The toes of a prosthetic foot must bend at each step and spring back. Three identical strips, lying loose on one another, do this together with the foam round them; that makes 600 a year.

Measure forward from the shin's axis. The strips lie under a wooden keel 44 mm wide. Its underside is flat up to about 78 mm, then curves upward with a radius of 75 mm and ends at 108. Two 4.2 mm tapping screws hold the stack at 72 mm, 9 mm either side of the centre line. The stack may be 5 mm thick at most, or the foam sole under it gets too thin. At 142 mm the foam foot reaches 44 mm to the right and 35 to the left, and beyond 155 mm it divides into toes.

The strips press against the keel's curve at every push-off, for millions of steps, sealed in foam.

The keel's curve fixes the bending radius at 75 mm, so the thickness fixes the strain. At 1.5 mm it is 0.75 / 75 = 1%, which I expect PA6 to stand for millions of bends. A single strip as thick as the stack would reach 3% and tire far sooner. Three at 1.5 mm make 4.5 mm, inside the 5 mm allowed.

Each strip runs from 62 to 148 mm, 10 mm behind the screws and 40 mm past the keel's end, so it supports the toes but stops before the foot divides. It is 52 mm wide, a little more than the keel, with foam left on both sides. The front corners have an 18 mm radius to follow the toes and keep sharp corners out of the foam.

Two 4.5 mm holes clear the screws. The outline is flat and simple, so it is milled from nylon sheet without any tooling.

The model, in CadQuery:

```python
"""Toe strip. One ply of the toes' nylon spring; the plies slide on each other as they bend round the keel's nose."""

import cadquery as cq

STRIP_FROM = 62
STRIP_TO = 148
STRIP_W = 52
STRIP_T = 1.5
STRIP_R = 18
STRIP_SCREWS = [(72, -9), (72, 9)]

result = (
    cq.Workplane("XY")
    .moveTo((STRIP_FROM + STRIP_TO) / 2, 0)
    .rect(STRIP_TO - STRIP_FROM, STRIP_W)
    .extrude(STRIP_T)
    .edges("|Z and <X")
    .fillet(2)
    .edges("|Z and >X")
    .fillet(STRIP_R)
    .cut(cq.Workplane("XY").pushPoints(STRIP_SCREWS).circle(4.5 / 2).extrude(STRIP_T))
)
```
